To empty a scrubbing robot, the user pulls out its waste tank and carries it by two recesses in the rear corners, 12 kg when full, or about 60 N a hand; this part is the edge that the fingers hook under in one recess. Measured down from the tank's top edge, the recess is 80 mm wide and 78 mm high, about 26 mm deep where the fingers enter, with 2.3 mm pilot holes in its flat back at 12 and 32 mm, 28.5 mm either side of the middle. A cover plate takes the same screws, spans 0.6 to 47.6 mm and leaves 3 mm behind it, the fingers need 20 mm of height below the edge, hands may be wet, and 2,000 are needed a year.

Fingers need a stiff edge, and the cover leaves 3 mm behind it. So the part is an L: a 3 mm back plate, 72 × 50 mm, under the cover, and a lip that comes out below it.

The lip is 6.5 mm thick and stops 2.5 mm inside the tank's skin, so it can't be knocked. It ends 55 mm down, which leaves 23 mm for the fingers. A slot cored from behind keeps its walls thin enough to mould without sinks. It follows the lip's curved tip, 3 mm short of it: about 21 mm deep in the middle and 16 mm at its ends. A plain slot 14 mm deep would leave the outer 10 mm of the lip solid and about 6 mm thick, which would sink. The lip's lower front edge presses on the fingers, and would be a sharp one of about 80 degrees, so a 2 mm radius runs all round the tip. The lip's corners are 3 mm, to leave room for it.

With 60 N at its tip, the lip's root sees about 1.3 N m. The 3 mm plate beside it takes this at about 12 MPa. Over the slot, the lip joins the plate by a 2 mm wall, which would see about 25 MPa even without help from the lip's closed ends, so glass-filled nylon is ample. It is moulded in yellow to show where to pull. Four 3.2 mm holes share the cover's screws, so the bar needs no fastening of its own.

CAD program (FreeCAD, mm):

```python
"""Grip bar."""

import math
import FreeCAD as App
import Part
from FreeCAD import Vector

SIDES = (1, -1)  # right, left
X, Z = Vector(1, 0, 0), Vector(0, 0, 1)
WALL = 3
DRAFT = 1
STRAIGHT = 80
TANK_Z1 = 426
MID_Z1 = 430
MID_HALF = 196
MID_SLOPE = 0.2
GRIP_R, GRIP_W, GRIP_Z0, GRIP_PLATE_H = 100, 80, 348, 47
GRIP_SCREWS = [(s * 28.5, down) for s in SIDES for down in (-12, -32)]


def mid_half(z):
    return MID_HALF + (MID_Z1 - z) * MID_SLOPE


def rounded(w, h, r, y=0, z=0):
    """A rectangle with corner radius r, as a wire at height z."""
    corners = [(1, 1), (-1, 1), (-1, -1), (1, -1)]
    arcs = [
        Part.makeCircle(r, Vector(i * (w / 2 - r), y + j * (h / 2 - r), z), Z, 90 * k, 90 * k + 90)
        for k, (i, j) in enumerate(corners)
    ]
    edges = []
    for k, arc in enumerate(arcs):
        edges += [Part.makeLine(arcs[k - 1].Vertexes[-1].Point, arc.Vertexes[0].Point), arc]
    return Part.Wire(edges)


def prism(w, h, r, y, z0, z1, draft=0):
    """A rounded rectangle drawn from z0 to z1, narrowing by the draft on its way."""
    foot = rounded(w, h, r, y, z0)
    if not draft:
        return Part.Face(foot).extrude(Vector(0, 0, z1 - z0))
    d = (z1 - z0) * math.tan(math.radians(draft))
    return Part.makeLoft([foot, rounded(w - 2 * d, h - 2 * d, r - d, y, z1)], True, True)


def grip_skin(inset):
    """The tank's conical corner, seen from the back wall of a grip's recess: x across, y up the wall, z outward."""
    cone = Part.makeCone(
        mid_half(GRIP_Z0) - inset - STRAIGHT,
        mid_half(TANK_Z1) - inset - STRAIGHT,
        TANK_Z1 - GRIP_Z0,
        Vector(0, GRIP_R, GRIP_Z0 - TANK_Z1),
    )
    return cone.rotated(Vector(0, 0, 0), X, DRAFT - 90)


low = -GRIP_PLATE_H - 8
bar = prism(GRIP_W - 8, -low - 5, 3, (low - 5) / 2, 0, WALL)
lip = prism(GRIP_W - 8, 6.5, 3, low + 3.25, WALL, 30, DRAFT).common(grip_skin(2.5))
bar = bar.fuse(lip).removeSplitter()

# round the lip's tip, which presses on the fingers
tip = max(bar.Faces, key=lambda f: f.CenterOfMass.z)
bar = bar.makeFillet(2, tip.Edges)

# follows the tip, so that no part of the lip is thick enough to sink
bar = bar.cut(prism(GRIP_W - 14, 2.4, 1, low + 3.25, 0, 30, DRAFT).common(grip_skin(2.5 + WALL)))

for x, y in GRIP_SCREWS:
    bar = bar.cut(Part.makeCylinder(3.2 / 2, WALL + 2, Vector(x, y, -1)))

result = bar
Part.show(result)
```
